Design the pivot for the two moving pieces of a fish hook remover, trigger and lower jaw. Each turns on one, so the yearly number is 400,000.

The outer housing is a channel with 1.5 mm walls, 11 mm over its outer faces. The moving piece inside it also has 1.5 mm walls and is 7.6 mm over its outer faces, centred. All holes are 3.1 mm. The pivot goes in from one side as the last step, and both sides can be reached to secure it. It must not pinch the housing, since the moving piece has to swing freely through up to 34 degrees.

The moving piece loads it with up to 1,600 N, square to its axis. There is hardly any load along it. The tool may be 14 mm thick at most over the pivot, and is used in salt water without oil.

A plain rivet does this with one piece: a 3 mm shank through all four walls, a head on one side, and a tail set over on the other. The shank has no step, so a depth stop at setting keeps 11 mm between the heads and the channel stays free.

Bending decides the material's state. Each end carries 800 N at 1.7 mm between wall centres: 800 × 1.7 / 2.65 = 513 MPa. Soft 304 would bend at about 230 MPa. I extrude the shank from 3.4 mm 304 wire, which hardens it to an expected 600 MPa, to be tested.

The heads only keep the rivet in, so they are small: 3.7 mm across, which overlaps the hole by 0.3 mm all round, and 0.8 mm high with a 0.3 mm rounded edge. The total is 12.6 mm, within the 14 allowed.

The part in CadQuery (millimetres):

```python
"""Pivot rivet."""

import cadquery as cq

body_width = 11
rivet_d = 3
head_d, head_height, head_edge = 3.7, 0.8, 0.3
grip = body_width

head = (
    cq.Workplane("XY")
    .workplane(offset=grip / 2)
    .circle(head_d / 2)
    .extrude(head_height)
    .faces(">Z")
    .edges()
    .fillet(head_edge)
)

rivet = (
    cq.Workplane("XY")
    .circle(rivet_d / 2)
    .extrude(grip / 2, both=True)
    .union(head)
    .union(head.mirror("XY"))
)

result = rivet
```
